An M23 receptacle has to stand 12 to 15 mm above a motor's cover, so that fingers reach round its cable nut. This part lifts it and leads the wires up. Two a motor, 20,000 a year.

Datum: the cover's flat seat and the port's axis. The port is 16 mm across. Above sits the receptacle's flange, 24.6 mm square and 2.5 mm thick, with an 18.1 mm spigot 1.5 mm deep. Both faces press on a 19 × 1.5 mm sealing ring held in the neighbour's groove. Four M2.5 × 20 screws on a 19.8 mm square go through flange and riser into threads 4.6 mm deep; a 0.6 mm wire lies under one head. They need 3 mm of thread.

A rib on the cover stands 12.5 mm from the axis on one side. Ready-wired plugs, 10.6 × 4.6 mm, must drop through. The screws must stay tight at 100 °C and connect flange and cover electrically. IP65.

Height follows from the screws: 20 − 2.5 − 13.7 leaves 3.8 mm of thread, and 3.2 mm where the wire lies.

Plastic alone would creep under the screw heads and cut the earth path. So PA6-GF30 is moulded round four bought aluminium sleeves, 3.6 mm outside and as long as the riser is high. They take the clamping force and join flange to cover; the plastic only seals and guides.

At the base it is 24.8 mm square, which clears the rib by 0.1 mm, with 0.5° of draft. The price is a thin wall outside the sleeves, about 0.6 mm at the top. An 18.4 mm bore takes the flange's spigot. Near the seat it narrows to 12.5 mm, still more than the plug's 11.6 mm diagonal. From this floor a spigot 15.7 mm across and 1.5 mm long reaches down and centres the riser in the port.

The part in FreeCAD (millimetres):

```python
"""Riser."""

import math
import FreeCAD as App
import Part
from FreeCAD import Vector

RISER_W, RISER_H, RISER_R = 24.8, 13.7, 1.5
RISER_DRAFT = 0.5
RISER_BORE, RISER_FLOOR = 18.4, 2
RISER_SPIGOT_D, RISER_SPIGOT_L, RISER_THROAT = 15.7, 1.5, 12.5
LIMITER_D = 3.6
PLUG_PITCH = 19.8  # M23 receptacle flange


def tan(degrees):
    return math.tan(math.radians(degrees))


def square_of(x, y):
    return [(x, y), (-x, y), (-x, -y), (x, -y)]


PLUG_HOLES = square_of(PLUG_PITCH / 2, PLUG_PITCH / 2)


def rounded_square(width, radius, z):
    """The outline of a square with rounded corners, centred on Z."""
    c = width / 2 - radius
    arcs = [
        Part.makeCircle(radius, Vector(x, y, z), Vector(0, 0, 1), 90 * i, 90 * (i + 1))
        for i, (x, y) in enumerate(square_of(c, c))
    ]
    edges = []
    for arc, following in zip(arcs, arcs[1:] + arcs[:1]):
        start = arc.valueAt(arc.LastParameter)
        end = following.valueAt(following.FirstParameter)
        edges += [arc, Part.makeLine(start, end)]
    return Part.Wire(edges)


def turned(points):
    """Revolves an outline of (radius, z) about Z."""
    outline = Part.makePolygon([Vector(r, 0, z) for r, z in points + points[:1]])
    return Part.Face(outline).revolve(Vector(0, 0, 0), Vector(0, 0, 1), 360)


lean = tan(RISER_DRAFT)
inset = RISER_H * lean
riser = Part.makeLoft([
    rounded_square(RISER_W, RISER_R, 0),
    rounded_square(RISER_W - 2 * inset, RISER_R - inset, RISER_H),
], True, True)
spigot = turned([(0, 0), (RISER_SPIGOT_D / 2, 0), (RISER_SPIGOT_D / 2 - 0.05, 0.4 - RISER_SPIGOT_L), (RISER_SPIGOT_D / 2 - 0.4, -RISER_SPIGOT_L), (0, -RISER_SPIGOT_L)])
riser = riser.fuse(spigot).removeSplitter()
bore = turned([(0, -RISER_SPIGOT_L), (RISER_THROAT / 2, -RISER_SPIGOT_L), (RISER_THROAT / 2 + 0.05, RISER_FLOOR - 1), (RISER_BORE / 2 - RISER_H * lean, RISER_FLOOR + 1), (RISER_BORE / 2, RISER_H), (0, RISER_H)])
riser = riser.cut(bore)
for x, y in PLUG_HOLES:
    riser = riser.cut(Part.makeCylinder(LIMITER_D / 2, RISER_H + 2, Vector(x, y, -1)))

result = riser
Part.show(result)
```
